A circuit breaker trips when its trip bar turns and this small catch slips off the primary latch. The catch is fixed in the trip bar for life and must neither pull out nor work loose.

Taking the bar's axis as datum:

- The bar is moulded in glass-filled polyester, 6 mm in diameter. A boss 10 mm wide and 4.8 mm thick surrounds the catch out to 5.5 mm.
- The primary latch, 2 mm thick, bears on the catch's tip at 15 mm. The overlap is 0.8 mm, so about 3° of turn releases it.
- A lip of the primary latch rests on the catch's front face, 0.6 mm in front of the axis.

The primary latch presses the tip toward the axis with up to 27 N. With greased faces and a friction of about 0.1, release drags it sideways with 2.7 N. A worn edge would change the tripping point, and life is 10,000 operations. We need 100,000 a year.

The edge must stay sharp, which a moulded one would not, so the catch is a steel insert around which the trip bar is moulded. It is a flat blank of DC01, 16 mm long, 6 mm wide and 1.2 mm thick.

The thickness lies evenly about the axis, which puts the front face at the 0.6 mm where the lip rests. The root ends 1 mm beyond the axis and leaves at least 2 mm of plastic behind it. A 2 mm hole, 2 mm from the axis, fills with plastic and locks the catch in.

The tip bears on 2 × 0.8 mm, so the pressure is 27/1.6 = 17 N/mm². Sideways, 2.7 N on the 9.5 mm outside the boss gives 26 N mm, or 18 N/mm² in the blank. Wear matters more than strength, so it is case hardened to 0.2 mm, with 0.8 mm of tough core left. The corner radii are 0.6 mm, which leaves 4.8 mm of straight edge for the 2 mm latch.

The model, in OpenSCAD:

```openscad
// Secondary latch. It lies on z = 0; the trip bar's axis runs along y at x = 0, z = CATCH_T / 2.

$fn = 96;

CATCH_L = 15;
CATCH_ROOT = -1;
CATCH_W = 6;
CATCH_T = 1.2;
CATCH_R = 0.6;

CATCH_KEY = [2, 0];
KEY_D = 2;

eps = 0.01;

// A rectangle from x0 to x1, centred on y = 0, with rounded corners.
module oblong(x0, x1, width, radius) {
    translate([x0, -width / 2])
        offset(r = radius)
            offset(delta = -radius)
                square([x1 - x0, width]);
}

difference() {
    linear_extrude(height = CATCH_T)
        oblong(CATCH_ROOT, CATCH_L, CATCH_W, CATCH_R);

    translate([CATCH_KEY[0], CATCH_KEY[1], -eps])
        cylinder(d = KEY_D, h = CATCH_T + 2 * eps);
}
```
